- Carries a drone's battery above a hatch, so that straps can pass beneath; one per aircraft, 120 a year.
- Datum: shelf centre, x across, y along the battery.
- Battery: 76 x 190 x 61 mm, 1.9 kg, on a 2 mm foam pad of 68 x 156 mm.
- Two straps, 20 mm wide and 1.5 thick, go round battery and shelf at y = ±62; they must not slide inward.
- Support: four posts with M3 threads, standing 3 mm above the hatch, at (±44, ±44).
- Room: screw heads at (±58, 30) and (±26, 92), 6 mm across; a buzzer from x = -41 outward, between y = -86 and -74.
- Hard landing: 56 N down. Every gram counts.

With posts setting the height, the shelf can be a flat plate. I laser-cut it from 1.2 mm 6061-T6.

The main outline is 76 x 160 mm: as wide as the battery, so the straps lie straight down its sides, and 3 mm clear of the buzzer. The posts stand outside that width, so two pairs of ears reach out to 99 mm overall. Each ear ends 0.1 mm short of a strap's inner edge. One strap is stopped in each direction, and the battery cannot carry the pair along with it.

Three windows, 48 mm wide, save about 17 g. The bars left between them are 16 mm wide and lie in line with the posts, where the 56 N goes down. Side strips of 14 mm join the bars and support the pad's edges. All outer corners are rounded in plan, but that does not save the straps: they bend under the long sides, at x = ±38, where square, laser-cut edges could cut them. So the edges of outline and windows are broken by 0.3 mm, above and below.

The model, in build123d:

```python
"""Battery shelf. It stands on the hatch, and the straps pass under it."""

from build123d import *

CLEAR = {2.5: 2.9, 3: 3.4, 4: 4.5, 5: 5.5}
PLATE_T = 1.2
EDGE_BREAK = 0.3  # on outline and windows, above and below
TAB_PLAY = 0.2
BATTERY = (76, 190, 61)
SHELF_L = 160
SHELF_POST = 44
SHELF_WINDOWS = [(-61, 22), (0, 68), (61, 22)]
STRAP_Y = 62
STRAP_W = 20


def both_sides(spots):
    return [(s * x, y) for x, y in spots for s in (1, -1)]


SHELF_HOLES = both_sides([(SHELF_POST, -SHELF_POST), (SHELF_POST, SHELF_POST)])

with BuildPart() as shelf:
    with BuildSketch():
        RectangleRounded(BATTERY[0], SHELF_L, 6)
        with Locations((0, -SHELF_POST), (0, SHELF_POST)):  # the straps lie against the ears, which keeps the battery from sliding
            RectangleRounded(2 * SHELF_POST + 11, 2 * (STRAP_Y - STRAP_W / 2 - SHELF_POST) - TAB_PLAY, 3)
        for y, length in SHELF_WINDOWS:
            with Locations((0, y)):
                RectangleRounded(BATTERY[0] - 28, length, 6, mode=Mode.SUBTRACT)
    extrude(amount=PLATE_T)
    levels = shelf.edges().group_by(Axis.Z)
    chamfer(levels[0] + levels[-1], EDGE_BREAK)  # square edges could cut the straps
    with Locations(*SHELF_HOLES):
        Hole(CLEAR[3] / 2)

result = shelf.part
```
